In a thermal mass flow controller for 100 sccm of silane, four identical discs in parallel carry the main flow, which must stay laminar so that their pressure drop, about 12 mbar at 1 bar absolute, drives a fixed 4 sccm through a sensor tube. They stack in a 10 mm bore, at most 8 mm high together, on a screw with a 6 mm shank, whose flat 9.5 mm head clamps them to the bore's flat floor; gas arrives round their rims and leaves along the shank to a cross hole in it. Each controller is calibrated on its own, works at −10 to 70 °C, and 4,000 of them a year need 16,000 discs.

Each disc passes (100 − 4) / 4 = 24 sccm through one shallow channel, 0.16 mm deep and 0.73 mm wide, that runs 330° from rim to bore. The gas moves at about 5 m/s, so the Reynolds number is 1.3 × 5 × 0.0002 / 0.0000115 = 110, well inside laminar flow. The 12 mbar drop is an estimate still to be tested.

Resistance goes with at least the cube of depth: 0.01 mm changes it by about 3 × 0.01 / 0.16 = 19%. The ring is therefore laser cut from 316L and ground flat before a 1 mm ball cutter makes the channel. Lapping follows, because the next disc or the screw's head is the channel's lid, and only 0.38 mm of land seals each side.

The outside is 9.5 mm, which leaves 0.25 mm round the rim for the gas. A bore that fitted the shank would shut the way out, so it is 6.5 mm, and three small lugs at 6.15 mm do the centring. Thickness is 1.8 mm, or 7.2 mm for four.

The model, in build123d:

```python
"""Flow disc."""

from build123d import *

DISC_D = 9.5
DISC_BORE = 6.5
DISC_T = 1.8
LUG_D = 6.15
LUG_W = 1.2
CHANNEL_R, CHANNEL_BALL, CHANNEL_DEEP, CHANNEL_ARC = (DISC_D + DISC_BORE) / 4, 1, 0.16, 330
CUT = Mode.SUBTRACT

with BuildPart() as disc:
    with BuildSketch():
        Circle(DISC_D / 2)
        Circle(DISC_BORE / 2, mode=CUT)
        with PolarLocations(DISC_BORE / 2, 3, start_angle=45):  # lugs centre it on the stack screw
            Rectangle(1, LUG_W)
        Circle(LUG_D / 2, mode=CUT)
    extrude(amount=DISC_T)
    r, z = CHANNEL_BALL / 2, DISC_T - CHANNEL_DEEP + CHANNEL_BALL / 2
    with BuildSketch(Plane.XZ), Locations((CHANNEL_R, z)):
        Circle(r)
    revolve(axis=Axis.Z, revolution_arc=CHANNEL_ARC, mode=CUT)
    with Locations(Pos(CHANNEL_R + r, 0, z), Rot(Z=CHANNEL_ARC) * Pos(CHANNEL_R - r, 0, z)):
        Cylinder(r, 2 * r, rotation=(0, -90, 0), mode=CUT)

result = disc.part
```
